In a log grapple a link keeps two jaws in step, and its 25 mm pin is held between two cheeks on one jaw. We need the outer cheek, 300 a year. From the jaw's pivot, x outward and y up, the pin is at (17, −51) mm. A 35 mm sleeve round the pivot and a 35 mm cross tube at (68, 18) pass through the cheek, and it is to be fixed to both. The link needs 17 mm between the cheeks; on the far side, 45 mm is free up to the jaw's side plate. A boss 38 mm across, for the pin's lock, goes on that outer face. The link pushes or pulls with up to 28 kN, shared by the cheeks.

Each cheek carries 14 kN from the pin into sleeve and tube. The three holes form a triangle, so a flat plate does the job: 8 mm S355, cut by laser and welded to both round pieces.

The outline is the shortest belt round three discs, with radii of 24 mm at the pin, 27 mm at the sleeve and 26 mm at the tube. It leaves 11.5 mm of metal on each side of the pin, so the eye sees 14,000 / (2 × 11.5 × 8) = 76 MPa. The 24 mm radius also leaves 5 mm round the lock boss for its weld.

The sleeve and tube holes are 35.4 mm, which lets the plate slide on before welding. The program draws the pin hole at its finished 25 mm, but the laser cuts it at 24.5 mm. It is reamed to 25 mm together with the other cheek's after welding, since heat would otherwise leave the two out of line.

CAD program (build123d, mm):

```python
"""Link lever. The second cheek of the link pin."""

from math import acos, atan2, cos, degrees, dist, radians, sin
from build123d import *

WELD_PLAY = 0.4  # cut holes round the pieces welded into them
PIN_HOLE = 25
CROSS_TUBE = (68, 18)
LINK_PIN = (17, -51)  # on the inner jaw
PLATE_T = 8
TUBE_D = 35
SLEEVE_D = 35
LEVER_TUBE_R, LEVER_PIN_R, LEVER_PIVOT_R = 26, 24, 27


def polar(r, angle):
    return r * cos(radians(angle)), r * sin(radians(angle))


def belt(*discs):
    """The outline round discs (x, y, r) that are listed anticlockwise; a negative r is passed on its other side."""
    sides = []
    for (x0, y0, r0), (x1, y1, r1) in zip(discs, discs[1:] + discs[:1]):
        normal = degrees(atan2(y1 - y0, x1 - x0) - acos((r0 - r1) / dist((x0, y0), (x1, y1))))
        sides.append((Vector(x0, y0) + polar(r0, normal), Vector(x1, y1) + polar(r1, normal)))
    with BuildSketch() as outline:
        with BuildLine():
            for (a, b), (c, _) in zip(sides, sides[1:] + sides[:1]):
                Line(a, b)
                TangentArc(b, c, tangent=b - a)
        make_face()
    return outline.sketch


discs = [(*CROSS_TUBE, LEVER_TUBE_R), (0, 0, LEVER_PIVOT_R), (*LINK_PIN, LEVER_PIN_R)]
pins = [LINK_PIN]

with BuildPart() as plate:
    extrude(belt(*discs), PLATE_T, dir=(0, 0, 1))
    Hole((SLEEVE_D + WELD_PLAY) / 2)
    with Locations(CROSS_TUBE):
        Hole((TUBE_D + WELD_PLAY) / 2)
    with Locations(*pins):
        Hole(PIN_HOLE / 2)

result = plate.part
```
